Ornament for the outward strap button of a western spur: a bright rosette over a plain steel head.

- The head is 18.58 mm across, domed to a 22 mm radius with a 2 mm edge radius. It stands 3.6 mm above a steel ledge 20.5 mm across.
- The cap must seat on the dome, not on the ledge, and must not overhang the ledge.
- The strap's slit is pulled over it by hand, so it may not snag.
- The strap's pull goes into the ledge. The cap only sees rubbing, and light knocks when the loose button drops against the spur.
- The pattern must survive polishing and years of wear, in sweat and rain.
- 2,000 a year, from a workshop that can afford a small hand-loaded tool but no large dies.

A shallow dome with a short turned-down rim can be pressed from one round blank, so a single small tool both shapes it and coins the pattern. The edge is trimmed afterwards. Nickel silver, 0.91 mm thick, is soft enough for this and bright all the way through, so wear exposes no other colour.

The inside copies the head: a 22 mm dome and a 2 mm corner, 18.68 mm across. That leaves 0.1 mm of play for solder. The hollow is 3.4 mm deep on a 3.6 mm head, so the crown seats first and the rim stays 0.2 mm clear of the ledge. Outside it measures 20.5 mm, level with the ledge, and its rounded shoulder lets leather slide over.

The rosette has two rings and eight petals, each with three short strokes. Lines are 0.3 mm wide and 0.3 mm deep, a third of the sheet.

CAD program (CadQuery, mm):

```python
"""Button cap."""

from math import asin, atan2, cos, degrees, hypot, pi, sin
import cadquery as cq

head_h = 3.4
dome_r = 22
cap_d = 20.5
cap_rim_r = 2
petals = 8
overlay_t = 0.91
cut_w = 0.3
cut_depth = 0.3
cap_rings = (1.2, 2.7)
cap_petal = [(7.2, -2.7), (9, 0), (7.2, 2.7)]
cap_fans = [([(4.2, -0.7), (7, -1.5)], [(4.2, 0.7), (7, 1.5)], 3)]


def strokes(fans):
    """The engraved strokes: each is a line through two points."""
    lines = []
    for first, last, count in fans:
        for share in [i / (count - 1) for i in range(count)]:
            lines.append(
                [
                    (a[0] * (1 - share) + b[0] * share, a[1] * (1 - share) + b[1] * share)
                    for a, b in zip(first, last)
                ]
            )
    return lines


def cap_line(out):
    """Half of the cap's section, so far outside its hollow side, whose crown is at the origin."""
    dome_angle = asin((cap_d / 2 - cap_rim_r - overlay_t) / (dome_r - cap_rim_r))
    rim_x = (dome_r - cap_rim_r) * sin(dome_angle)
    rim_z = (dome_r - cap_rim_r) * cos(dome_angle) - dome_r

    def dome(angle):
        return ((dome_r + out) * sin(angle), (dome_r + out) * cos(angle) - dome_r)

    def rim(angle):
        return (rim_x + (cap_rim_r + out) * sin(angle), rim_z + (cap_rim_r + out) * cos(angle))

    return [dome(0), dome(dome_angle / 2), dome(dome_angle), rim((dome_angle + pi / 2) / 2), rim(pi / 2)]


def cap_layer(inner, outer):
    a, b = cap_line(inner), cap_line(outer)
    return (
        cq.Workplane("XZ")
        .moveTo(*a[0])
        .threePointArc(a[1], a[2])
        .threePointArc(a[3], a[4])
        .lineTo(*b[4])
        .threePointArc(b[3], b[2])
        .threePointArc(b[1], b[0])
        .close()
        .revolve(360, (0, 0, 0), (0, 1, 0))
    )


def petal_line(out):
    """The three points of the petal's arc, moved outward from the arc's centre."""
    (x0, y0), (x1, _), _ = cap_petal
    r = ((x1 - x0) ** 2 + y0**2) / (2 * (x1 - x0))
    scale = (r + out) / r
    return [(x1 - r + (x - x1 + r) * scale, y * scale) for x, y in cap_petal]


def cap_pattern():
    """The lines that are coined into the dome."""
    a, b = petal_line(-cut_w / 2), petal_line(cut_w / 2)
    petal = (
        cq.Workplane("XY", origin=(0, 0, -head_h))
        .moveTo(*b[0])
        .threePointArc(b[1], b[2])
        .tangentArcPoint(a[2], relative=False)
        .threePointArc(a[1], a[0])
        .tangentArcPoint(b[0], relative=False)
        .close()
        .extrude(2 * head_h)
    )
    for (x0, y0), (x1, y1) in strokes(cap_fans):
        petal = (
            petal.pushPoints([((x0 + x1) / 2, (y0 + y1) / 2)])
            .slot2D(hypot(x1 - x0, y1 - y0) + cut_w, cut_w, degrees(atan2(y1 - y0, x1 - x0)))
            .extrude(2 * head_h)
        )

    pattern = cq.Workplane("XY", origin=(0, 0, -head_h))
    for r in cap_rings:
        pattern = (
            pattern.pushPoints([(0, 0)])
            .circle(r + cut_w / 2)
            .circle(r - cut_w / 2)
            .extrude(2 * head_h)
        )
    for i in range(petals):
        pattern = pattern.union(petal.rotate((0, 0, 0), (0, 0, 1), i * 360 / petals))
    return pattern.intersect(cap_layer(overlay_t - cut_depth, 2 * overlay_t))


result = cap_layer(0, overlay_t).cut(cap_pattern())
```
